We need 500 a year of the lower end of a direct-drive motor, two to a robot. The two motors stack, so one part must serve both. Measure up from its lower face.

- Motor housing, on top at 46 mm: 140 mm across, bore 119.92. Four M5 × 100 screws run up through both on 64.5 mm radius, at 45° and every 90°.
- Next unit, below: pilot 116.96 mm across, 2 mm high. Its four M5 screws come up on the same radius, turned 15° back.
- A loose ring on that pilot, 116.4 mm across and 11.5 mm thick, must turn freely.
- Bearing 50 × 65 × 7 mm, top face at 45 mm; up to 700 N upward, 1,000 N sideways. It must stay tight 50 K above room temperature.
- Encoder head, hung at 38 mm: two M3 screws 22 mm apart, centred at 0° and radius 45.5; its lead goes outward at 32 mm.

All the seats must share one axis, so the shield is turned from thick 6061-T6 tube and then drilled. It is a cup, open below, with an 11 mm roof.

Aluminium grows more than the bearing's steel: 65 × 0.0000116 × 50 = 0.038 mm over 50 K. The seat is drawn at 64.935 mm, 0.065 mm tight, and held to 64.93 to 64.94 mm. Warming the shield by 80 K opens the seat by 65 × 0.0000236 × 80 = 0.12 mm, so even the tightest ring, at 0.07 mm, drops in from below. It stops against a lip of 61 mm bore, which takes the upward load.

A seat of 64.96 mm would not surely stay tight: it has 0.002 mm to spare, but even a ring of class P4 may be 0.007 mm under 65 mm, and would then be 0.005 mm loose at 50 K. In the widest seat, of 64.94 mm, the smallest ring keeps 64.993 − 64.94 − 0.038 = 0.015 mm. The grip has a price: the thin ring yields more than the thick roof and takes about three quarters of it, so at room temperature up to 0.75 × 0.07 = 0.05 mm comes off the bearing's radial play. A bearing with normal play would bind, so it must be ordered with more than that.

A 3 mm spigot of 119.88 mm centres the housing. The lower bore is 117 mm and 14.1 mm deep: 2 for the pilot, 11.5 for the loose ring and 0.6 of play. Above it the bore narrows to 113 mm, which thickens the wall.

The through screws' heads are sunk 10 mm from below. Between them, 15° away, are M5 threads 12 mm deep for the unit below, so the two sets never meet and both motors use the same piece. An 8 mm side hole lets the encoder's lead out.

The model, in build123d:

```python
"""End shield."""

import math
from dataclasses import dataclass
from build123d import *

PITCH = {1.6: 0.35, 2: 0.4, 3: 0.5, 4: 0.7, 5: 0.8, 6: 1}
TAP_DRILL = {1.6: 1.25, 2: 1.6, 3: 2.5, 4: 3.3, 5: 4.2, 6: 5}
CLEARANCE = {1.6: 1.8, 2: 2.4, 3: 3.4, 4: 4.5, 5: 5.5, 6: 6.6}
COUNTERBORE = {3: 6, 4: 8, 5: 9, 6: 11}
SUNK_HEAD = 2.24  # ISO 10642, in diameters
BEARINGS = {"608": (8, 22, 7), "7001": (12, 28, 8), "71804": (20, 32, 7), "6805": (25, 37, 7), "71810": (50, 65, 7), "71813": (65, 85, 10)}
PLAY = 0.04  # of a pilot or a bonded seat, taken off the shaft
GRIP = 0.02
LOWER_GRIP = 0.065  # of the bearing's outer ring; the seat is held to 64.93 to 64.94, so that the smallest ring stays tight to 50 K over the room
STATOR_GRIP = 0.08
LEAD_IN = 0.5


def seat_of(bearing, grip=GRIP):
    return BEARINGS[bearing][1] - grip


def polar(radius, angle):
    return (radius * math.cos(math.radians(angle)), radius * math.sin(math.radians(angle)))


def ring_of(radius, count, start=0):
    return [polar(radius, start + 360 * k / count) for k in range(count)]


def grid(xs, ys):
    return [(x, y) for x in xs for y in ys]


def both(value):
    return (-value, value)


def top(z):
    return Plane.XY.offset(z)


def under(z):
    return Plane((0, 0, z), x_dir=(1, 0, 0), z_dir=(0, 0, -1))


def flank(angle, distance, z=0):
    """An upright face that looks outward at that angle: x runs across it and y upward."""
    return Plane((*polar(distance, angle), z), x_dir=(*polar(1, angle + 90), 0), z_dir=(*polar(1, angle), 0))


@dataclass(frozen=True)
class Holes:
    """A pattern of equal holes. kind: plain, reamed, seat (with a lead-in), tapped, counterbored or countersunk; d: the hole's or its screw's size."""

    kind: str
    d: float
    at: list
    face: Plane
    depth: float
    sink: float = 0
    blind: bool = False

    @property
    def drill(self):
        return {"tapped": TAP_DRILL, "counterbored": CLEARANCE, "countersunk": CLEARANCE}.get(self.kind, {}).get(self.d, self.d)

    @property
    def drill_depth(self):
        return self.depth + (2 * PITCH[self.d] if self.kind == "tapped" and self.blind else 0)

    @property
    def mouths(self):
        """On a face that looks down, the pattern is given as seen from above."""
        flip = -1 if self.face.z_dir.Z < -0.5 else 1
        return [self.face.location * Pos(x, flip * y) for x, y in self.at]

    def seats(self, place, lift=0):
        """Where the screws or pins of this pattern sit, once the piece stands at place."""
        return [place * mouth * Pos(0, 0, lift - self.sink) for mouth in self.mouths]


def drill(*patterns):
    """Cuts hole patterns into the part that is being built."""
    down = (Align.CENTER, Align.CENTER, Align.MAX)
    for holes in patterns:
        with Locations(*holes.mouths):
            Cylinder(holes.drill / 2, holes.drill_depth, align=down, mode=Mode.SUBTRACT)
            if holes.kind == "tapped":
                Cylinder(holes.d / 2, holes.depth, align=down, mode=Mode.SUBTRACT)
            if holes.kind == "counterbored":
                Cylinder(COUNTERBORE[holes.d] / 2, holes.sink, align=down, mode=Mode.SUBTRACT)
            if holes.kind in ("countersunk", "seat"):
                head = SUNK_HEAD * holes.d / 2 if holes.kind == "countersunk" else holes.d / 2 + LEAD_IN
                Cone(holes.drill / 2, head, head - holes.drill / 2, align=down, mode=Mode.SUBTRACT)


def chamfered(profile):
    """The corners (r, z) of a turned profile that is given as (diameter, z) or (diameter, z, chamfer)."""
    corners, points = [], [Vector(p[0] / 2, p[1]) for p in profile]
    for k, p in enumerate(profile):
        here = points[k]
        ends = [here + (points[n % len(points)] - here).normalized() * p[2] for n in (k - 1, k + 1)] if len(p) > 2 else [here]
        corners += [(v.X, v.Y) for v in ends]
    return corners


def half_section(profile):
    with BuildSketch(Plane.XZ) as section:
        Polygon(*chamfered(profile), align=None)
    return section.sketch


MODULE_D, MODULE_PILOT, TIE_R, MODULE_TWIST = 140, 117, 64.5, 15
SHIELD_H = 46
SHIELD_ROOF = 38
STATOR_D = 120
HEAD_R = 45.5
ENCODER_LEAD_Z = 32
REGISTER = 2
RING_T = 11.5
RING_ROOM = REGISTER + RING_T + 0.6
SHIELD_ROOM_D = 113
TIE_START = 45
STATOR_SEAT_D = STATOR_D - STATOR_GRIP
SHIELD_TOP = SHIELD_H + 3
SHIELD_SEAT = SHIELD_ROOF + BEARINGS["71810"][2]
SHIELD_PROFILE = [
    (MODULE_PILOT, 0, LEAD_IN), (MODULE_D, 0, LEAD_IN), (MODULE_D, SHIELD_H, LEAD_IN), (STATOR_SEAT_D - PLAY, SHIELD_H), (STATOR_SEAT_D - PLAY, SHIELD_TOP, LEAD_IN),
    (61, SHIELD_TOP, LEAD_IN), (61, SHIELD_SEAT), (seat_of("71810", LOWER_GRIP), SHIELD_SEAT), (seat_of("71810", LOWER_GRIP), SHIELD_ROOF, LEAD_IN),
    (SHIELD_ROOM_D, SHIELD_ROOF), (SHIELD_ROOM_D, RING_ROOM), (MODULE_PILOT, RING_ROOM),
]
HEAD_SCREW_AT = grid((HEAD_R,), both(11))
SHIELD_TIES = Holes("counterbored", 5, ring_of(TIE_R, 4, TIE_START), under(0), SHIELD_H, sink=10)
SHIELD_THREADS = Holes("tapped", 5, ring_of(TIE_R, 4, TIE_START - MODULE_TWIST), under(0), 12, blind=True)
SHIELD_HEAD_THREADS = Holes("tapped", 3, HEAD_SCREW_AT, top(SHIELD_TOP), SHIELD_TOP - SHIELD_ROOF)
SHIELD_LEAD_WAY = Holes("plain", 8, [(0, ENCODER_LEAD_Z)], flank(0, MODULE_D / 2), 17)

with BuildPart() as part:
    revolve(half_section(SHIELD_PROFILE), Axis.Z)
    drill(SHIELD_TIES, SHIELD_THREADS, SHIELD_HEAD_THREADS, SHIELD_LEAD_WAY)

result = part.part
```
